The robot's touchscreen and the covers round it hang on this bracket. Datum: x from the centre plane, y rearward from the axle, z from the floor.

- Deck: top at z = 930, M4 nuts at (±25, −203) and (±59, 153).
- Touchscreen: its face passes through (0, −125, 1025) and rises 29° to the rear. Its back lies 17.5 under that, with M3 threads at (±105, ±55) in its plane and plugs in the middle. Cowl screws at (±145, ±45).
- Crown plate: underside at z = 1051, M4 screws from above at (±70, −20) and (±70, 14); screw heads hang under it at (±70, 58) and (±70, 118).
- Bosses end at y = 141: neck cover at x = ±41, z = 1001; light band at x = ±84, z = 1038. Their screws come from the front.
- Keep clear: speakers beyond x = ±79, stop switch within ±20, power button at (0, 78), and the depth camera's cable, which runs forward at x = 0 and crosses y = −190 at z = 946.

A slap on the stop switch pushes forward with 100 N. 3,000 a year.

One folded strip can touch all these faces, and then they keep their places to each other without adjustment. I use 1.5 mm galvanised steel, laser-cut, with five bends: front foot, short riser, 29° slope, level top, rear legs and feet.

The slope widens to 312 × 138 mm to take the screen and the cowl's standoffs, and has a 150 × 70 opening for the plugs. The rear is cut into two legs between x = 34 and 68, which leaves room for the stop switch between them and the speakers outside. The neck cover's screws sit in these legs. Of a slap on the switch, about 70 N go straight down the rear legs, and 30 N run along the top and slope into the front riser, which is only 38 mm high and therefore stiff. The legs' feet are bent with about 2.8 N m; two sections of 34 × 1.5 mm have 2 × 34 × 1.5² / 6 = 25.5 mm³, which gives 110 MPa. Even soft galvanised sheet yields only at about 140 MPa, so they hold.

Holes of 11 mm clear the crown's screw heads, and one of 50 mm the power button. Two slots in the slope let a long driver through to the light band's screws before the screen goes on.

The part in CadQuery (millimetres):

```python
"""Head bracket."""

import math
import cadquery as cq

SCREEN_SLOPE = 29
SCREEN = cq.Plane(
    origin=(0, -125, 1025),
    xDir=(1, 0, 0),
    normal=(0, -math.sin(math.radians(SCREEN_SLOPE)), math.cos(math.radians(SCREEN_SLOPE))),
)
STOP_Z = 1001
POWER_BUTTON_Y = 78
PLATE_T = 3
BRACKET_T = 1.5
LEVEL = 347  # from the deck below to the one that carries this bracket
DECK_TOP = 583
UPPER_DECK_TOP = DECK_TOP + LEVEL
HEAD_LEG_Y, HEAD_TOP = 141, 1051
NECK_SEATS = [(x, HEAD_LEG_Y, STOP_Z) for x in (-41, 41)]  # they take a slap on the stop button into the head bracket
CROWN_SEATS, CROWN_FEET = ([(x, y, HEAD_TOP + PLATE_T) for x in (-70, 70) for y in rows] for rows in ((58, 118), (-20, 14)))
BAND_SEATS = [(x, HEAD_LEG_Y, 1038) for x in (-84, 84)]
HEAD_PLATE_DEPTH = 17.5  # under the screen's face
HEAD_FEET = [(-25, -203), (25, -203), (-59, 153), (59, 153)]
COWL_SCREWS = [(x, y) for x in (-145, 145) for y in (-45, 45)]
DISPLAY_SCREWS = [(x, y) for x in (-105, 105) for y in (-55, 55)]
STANDOFF_D = 4.2
CLINCH = {3: (6.3, 4.2), 4: (7.9, 5.4), 5: (8.7, 6.4)}  # body, shank
SIDES = (1, -1)  # right and left, seen from the front
FAR = 400
Z = cq.Vector(0, 0, 1)


def tan(degrees):
    return math.tan(math.radians(degrees))


def block(xs, ys, zs):
    size = [abs(b - a) for a, b in (xs, ys, zs)]
    return cq.Workplane("XY").box(*size).translate((sum(xs) / 2, sum(ys) / 2, sum(zs) / 2))


def pierce(points, z, d, reach=4):
    """Holes through a level plate."""
    return cq.Workplane("XY", origin=(0, 0, z)).pushPoints([(x, y) for x, y, *_ in points]).cylinder(2 * reach, d / 2)


def outline(corners):
    """A sketch through corners (u, v) or (u, v, radius)."""
    points = [c[:2] for c in corners]
    sketch = cq.Sketch().polygon(points + points[:1])
    for u, v, radius in (c for c in corners if len(c) == 3):
        sketch = sketch.vertices(cq.selectors.NearestToPointSelector((u, v, 0))).fillet(radius).reset()
    return sketch


def strip(path, t):
    """The section of sheet bent along a centre line, with an inside radius of one thickness."""
    points = [cq.Vector(*p) for p in path]
    normals = [Z.cross(b - a).normalized() for a, b in zip(points, points[1:])]
    flanks = {1: [], -1: []}
    for p, before, after in zip(points, normals[:1] + normals, normals + normals[-1:]):
        mitre, turn = (before + after) * (1 / (1 + before.dot(after))), before.cross(after).z
        for side, flank in flanks.items():
            corner = (p + mitre * (side * t / 2)).toTuple()[:2]
            flank.append(corner if abs(turn) < 1e-6 else (*corner, t if turn * side > 0 else 2 * t))
    return outline(flanks[-1] + flanks[1][::-1])


def screen_z(y, depth=0):
    return SCREEN.origin.z + (y - SCREEN.origin.y) * tan(SCREEN_SLOPE) - depth / SCREEN.zDir.z


t = BRACKET_T
foot_z, top_z, leg_y, riser_y = UPPER_DECK_TOP + t / 2, HEAD_TOP - t / 2, HEAD_LEG_Y - t / 2, -190
riser_z = screen_z(riser_y, HEAD_PLATE_DEPTH + t / 2)
ridge_y = riser_y + (top_z - riser_z) / tan(SCREEN_SLOPE)
plate = cq.Plane(SCREEN.toWorldCoords((0, 0, -HEAD_PLATE_DEPTH - t)), SCREEN.xDir, SCREEN.zDir)

path = [(riser_y - 22, foot_z), (riser_y, foot_z), (riser_y, riser_z), (ridge_y, top_z), (leg_y, top_z), (leg_y, foot_z), (leg_y + 22, foot_z)]
bracket = cq.Workplane("YZ", origin=(-96, 0, 0)).placeSketch(strip(path, t)).extrude(192)
for side in SIDES:
    bracket = bracket.cut(block((side * 40, side * FAR), (-FAR, -150), (900, 1100)))
    bracket = bracket.cut(block((side * 68, side * FAR), (100, FAR), (900, STOP_Z + 24)))
bracket = bracket.cut(block((-34, 34), (100, FAR), (900, STOP_Z + 24)))
bracket = bracket.cut(block((-16, 16), (-FAR, riser_y + 4), (900, riser_z - 9)))  # the depth camera's cable passes

panel = cq.Sketch().rect(312, 138).vertices().fillet(8)
bracket = bracket.union(cq.Workplane(plate).placeSketch(panel).extrude(t))
openings = (
    cq.Sketch()
    .rect(150, 70)
    .vertices()
    .fillet(8)
    .reset()
    .push(COWL_SCREWS)
    .circle(STANDOFF_D / 2)
    .reset()
    .push(DISPLAY_SCREWS)
    .circle(1.7)
    .reset()
    .push([(x, (z - plate.origin.z) / plate.yDir.z) for x, _, z in BAND_SEATS])
    .slot(28 - 10, 10, 90)  # a long driver passes to the light band's screws
    .reset()
)
bracket = bracket.cut(cq.Workplane(plate).placeSketch(openings).extrude(t))

leg_holes = (
    cq.Workplane("XZ", origin=(0, HEAD_LEG_Y, 0))
    .pushPoints([(x, z) for x, _, z in BAND_SEATS + NECK_SEATS])
    .cylinder(8, 4.5 / 2)
)
bracket = (
    bracket.cut(pierce(CROWN_SEATS, top_z, 11))
    .cut(pierce(CROWN_FEET, top_z, CLINCH[4][1]))
    .cut(leg_holes)
    .cut(pierce([(0, POWER_BUTTON_Y)], top_z, 50))
    .cut(pierce(HEAD_FEET, foot_z, 4.5))
)

result = bracket
```
